The free end of a ball screw needs a support that lets it grow when warm. Measure x inward from the body's far end, y from its centre, z from the bed.

- Bearing 6000 (10 × 26 × 8): axis y −12, z 32, at x 4–12.
- Body: floor z 10, with a trough 3.5 deep at y −24.5 to 0.5; walls y ±36, rib y 7.5–12.5 and 2 high. M5 threads for screws from above at x 6.5, y ±29.5; an M5 from below at x 6.5, y 3.
- End cover at x 0: M4 at y ±19, z 53.
- Top cover: on z 59, M4 at x 8, y ±12; lips outside y ±24.5, down to z 57.
- Two bumpers on the inner face: M3 at y −6, z 48.5 and y −18, z 15.5. A crash puts 4.2 kN on them, outward.
- The guide block comes to x 20, and 5.3 mm further in a crash. Its grease nipple stands out 2.5 mm more, at y 20, z 28.5, and an 8 mm nozzle must reach it from the far end.

500 a year.

The bearing must locate this block, not the other way round. The keyway is therefore 5.5 mm wide over the 5 mm rib: the block slides on, centres sideways on the bearing and is then screwed down. Its height comes from the milled foot. The bore is 26.02 mm and runs straight through, so the bearing can move along it.

The block is milled from 6061, with foot, keyway and bore in one set-up. It is 13 mm thick, which covers the bearing and stays clear of the guide block even in a crash.

Two M5 × 45 screws go down from shoulders at z 52. The third comes from below at y 3. With the near one at y −29.5 it straddles the bumpers' line at y −12.

The short foot is the weak spot. A crash gives 4.2 kN × 22 mm = 92 N m, or 14 kN of screw force at 6.5 mm from the edge if the top cover gives no help. That is to be tested. An 11 mm hole passes the nozzle, and gives room to the guide block's nipple, whose tip enters it by less than 1 mm in a crash.

The part in CadQuery (millimetres):

```python
"""Support block.

x runs outward from the block's inner face, so the body's far end is at x = 13; y and z are the brief's.
BASE_END, SUPPORT_X and the x of bolts and cover screws count from the motor's face, 283 mm from the far end.
"""

import math
import cadquery as cq

AXIS_Y, AXIS_Z = -12, 32
LEAD_IN = 0.5
TAP_DRILL = {3: 2.5, 4: 3.3, 5: 4.2, 6: 5}
CLEAR = {3: 3.4, 4: 4.5, 5: 5.5}
CBORE = {4: 7.5, 5: 9}
DRILL_ANGLE = 140
PLATE_T, BASE_L = 10, 273
BASE_END = PLATE_T + BASE_L
FLOOR_Z = 10
RIB_W = 5
BOLT_Y = 29.5
COVER_TOP = 61
COVER_T = 2
COVER_SCREWS_X, COVER_SCREW_Y = (74, 275), 12
H7 = 0.01  # middle of H7 at this size; the bearing's bore has twice that, about the middle of G7
GUIDE_Y = 20
RAIL_W = 15
BLOCK_H = 24
DATUM_Y = GUIDE_Y - RAIL_W / 2
BLOCK_TOP = FLOOR_Z + BLOCK_H
NIPPLE_Z = BLOCK_TOP - 5.5
SUPPORT_T = 13
SUPPORT_X = BASE_END - SUPPORT_T
FOOT_HALF, SHOULDER_Z, TOWER_HALF, TOWER_Z = 35, 52, 24, COVER_TOP - COVER_T
FOOT_CHAMFER = 1
KEY_FLOAT, SUPPORT_KEYWAY_Z, SUPPORT_KEYWAY_R = 0.5, 15, 2.7  # the keyway is wider than the rib by KEY_FLOAT: the block centres on its bearing
COVER_TAP = 9.5
BUMPER_TAP = 10
SUPPORT_TAP = 15
SUPPORT_SEAT = 6
SUPPORT_BOLT_X = SUPPORT_X + SUPPORT_T / 2
SUPPORT_BOLTS = [(SUPPORT_BOLT_X, s * BOLT_Y) for s in (-1, 1)]
SUPPORT_FOOT_BOLT = (SUPPORT_BOLT_X, 3)  # from below: with the near screw it straddles the bumpers' line
END_SCREWS = [(s * 19, 53) for s in (-1, 1)]
GREASE_HOLE = 11  # through end cover and support block: an 8 mm nozzle reaches the guide block's nipple at the stroke's far end
B6000 = (10, 26, 8)
BUMPERS = [(AXIS_Y + s * 6, AXIS_Z + s * 16.5) for s in (1, -1)]


def tapped(d, depth):
    """A blind hole down from z = 0, with the drill's point."""
    r, tip = d / 2, TAP_DRILL[d] / 2
    point = tip / math.tan(math.radians(DRILL_ANGLE / 2))
    return (
        cq.Workplane("XZ")
        .polyline([(0, 0), (r, 0), (r, -depth), (tip, -depth), (0, -depth - point)])
        .close()
        .revolve(360, (0, 0, 0), (0, 1, 0))
        .val()
    )


def mirrored(half):
    """A whole outline from its +y half."""
    return [*half, *[(-y, z) for y, z in reversed(half)]]


BLOCK_HALF = [(FOOT_HALF - FOOT_CHAMFER, FLOOR_Z), (FOOT_HALF, FLOOR_Z + FOOT_CHAMFER), (FOOT_HALF, SHOULDER_Z), (TOWER_HALF, SHOULDER_Z), (TOWER_HALF, TOWER_Z)]


def keyway(play, top):
    """Under a block, over the base's rib."""
    near, far = DATUM_Y - RIB_W - play / 2, DATUM_Y + play / 2
    return (
        cq.Workplane("YZ")
        .polyline([(near, FLOOR_Z), (near, top), (far, top), (far, FLOOR_Z)])
        .close()
        .extrude(SUPPORT_T)
        .edges("|X and >Z")
        .fillet(SUPPORT_KEYWAY_R)
    )


inner_face = cq.Workplane("ZY")  # local coordinates are (z, y)
outer_face = cq.Workplane("YZ", origin=(SUPPORT_T, 0, 0))
shoulder = cq.Workplane("XY", origin=(0, 0, SHOULDER_Z))
foot = cq.Workplane("YX", origin=(SUPPORT_FOOT_BOLT[0] - SUPPORT_X, SUPPORT_FOOT_BOLT[1], FLOOR_Z))
tower_top = cq.Workplane("XY", origin=(0, 0, TOWER_Z))

block = (
    cq.Workplane("YZ")
    .polyline(mirrored(BLOCK_HALF))
    .close()
    .extrude(SUPPORT_T)
    .cut(keyway(KEY_FLOAT, SUPPORT_KEYWAY_Z))
)

# bearing seat, with a lead-in at each end
block = (
    block.copyWorkplane(outer_face)
    .pushPoints([(AXIS_Y, AXIS_Z)])
    .hole(B6000[1] + 2 * H7)
    .edges(cq.selectors.RadiusNthSelector(-1))
    .chamfer(LEAD_IN)
)

# end cover screws and grease hole
block = block.copyWorkplane(outer_face).pushPoints(END_SCREWS).hole(4)
block = block.copyWorkplane(outer_face).pushPoints([(GUIDE_Y, NIPPLE_Z)]).hole(GREASE_HOLE)

# bumpers
bumper_tap = tapped(3, BUMPER_TAP)
block = (
    block.copyWorkplane(inner_face)
    .pushPoints([(z, y) for y, z in BUMPERS])
    .cutEach(lambda loc: bumper_tap.moved(loc), True)
)

# bolts to the base, from above and from below
block = (
    block.copyWorkplane(shoulder)
    .pushPoints([(x - SUPPORT_X, y) for x, y in SUPPORT_BOLTS])
    .cboreHole(CLEAR[5], CBORE[5], SUPPORT_SEAT)
)
foot_tap = tapped(5, SUPPORT_TAP)
block = (
    block.copyWorkplane(foot)
    .pushPoints([(0, 0)])
    .cutEach(lambda loc: foot_tap.moved(loc), True)
)

# cover screws
cover_tap = tapped(4, COVER_TAP)
block = (
    block.copyWorkplane(tower_top)
    .pushPoints([(COVER_SCREWS_X[1] - SUPPORT_X, s * COVER_SCREW_Y) for s in (-1, 1)])
    .cutEach(lambda loc: cover_tap.moved(loc), True)
)

result = block
```
